One end wall of a sealed, completely filled transformer tank. It holds the oil, cools it, and yields as the oil expands, because there is no expansion vessel.

- Wall area: 416 wide, 735 high.
- Behind its lowest and highest 10 mm lie flat 4 mm plates, to which it is joined oil-tight.
- At both upright edges a corner strip covers the outer 12 mm, and needs flat sheet and working room there.
- An 8 mm rod will tie the outermost edges together 8 mm from the top and from the bottom.
- Room outward: 300, rods included.
- Heat to shed: about 610 W, to air of up to 40 °C.
- Swell to take up: 1.5 litres for at most 7 kPa of rise. Oil head adds 5 kPa at mid-height. The relief valve limits the rise to 11.7 kPa.
- Outdoors, for decades. 800 a year.

Cooling and swelling both call for deep, thin folds, so the wall is one sheet of 1.2 mm S235, corrugated from coil.

- **Ten fins, 200 deep, at a pitch of 40.** Their flanks give 20 x 0.2 x 0.735 = 2.9 m², or about 210 W/m². Each is 8.4 thick, with 6 for oil.
- **Depth sets the swell.** A flank acts as a strip clamped at root and tip, and 20 of them take 20 x 735 x 0.001 x 200⁵ / (720 x 210,000 x 1.2³ / 12) = 216,000 mm³, or 0.216 litres a kPa: 1.5 litres at 7 kPa, with nothing to spare. The closed ends stiffen a flank, but its root gives a little, which makes up for them. Swell follows the fifth power of depth, so fins 150 deep would need about 29 kPa.
- **Stress.** At mid-height, 0.012 x 200² / 12 x 6 / 1.2² = 167 MPa at 7 kPa. With the valve fully open I estimate 232 of 235, still to be tested.
- **Ends.** Each fin narrows over its last 25 mm until its flanks meet and can be edge-welded.
- **Edges.** 23.8 stays flat beside the outer fins.

CAD program (CadQuery, mm):

```python
"""End fin wall."""

import cadquery as cq

TANK_W = 416
WALL_H = 735
WALL_T = 1.2
FIN_PITCH, FIN_GAP, FIN_RIM, FIN_TIP_R = 40, 6, 4, 2.5
FIN_W = FIN_GAP + 2 * WALL_T
FIN_SEAM_Z, FIN_PINCH_L = 3, 24  # at each end the two flanks are pinched until they meet, and are edge-welded there
FIN_KNEE = (2.9, 4.7)  # from here they close at 45 degrees instead of in one even taper
END_FINS, END_FIN_DEPTH = 10, 200


def fin(depth, inset):
    """One fold of a corrugated wall, or, inset by the sheet, the oil inside it."""
    wide, tip = FIN_W / 2 - inset, WALL_T + depth - inset
    end = [(WALL_T - inset, FIN_SEAM_Z + inset / 2), (FIN_KNEE[0] - inset, FIN_KNEE[1] + inset / 2), (wide, FIN_RIM + FIN_PINCH_L)]
    flank = end + [(x, WALL_H - z) for x, z in end[::-1]]
    pinched = (
        cq.Workplane("XZ")
        .polyline(flank + [(-x, z) for x, z in flank[::-1] if x])
        .close()
        .extrude(-tip)
    )
    return (
        cq.Workplane("XY")
        .box(2 * wide, tip, WALL_H, centered=(True, False, False))
        .edges("|Z and >Y")
        .fillet(FIN_TIP_R - inset)
        .intersect(pinched)
    )


length = TANK_W
count = END_FINS
depth = END_FIN_DEPTH

fold, oil = fin(depth, 0).val(), fin(depth, WALL_T).val()
grid = cq.Workplane("XY").rarray(FIN_PITCH, 1, count, 1)
wall = (
    cq.Workplane("XY")
    .box(length, WALL_T, WALL_H, centered=(True, False, False))
    .union(grid.eachpoint(lambda loc: fold.moved(loc)))
    .cut(grid.eachpoint(lambda loc: oil.moved(loc)))
)

result = wall
```
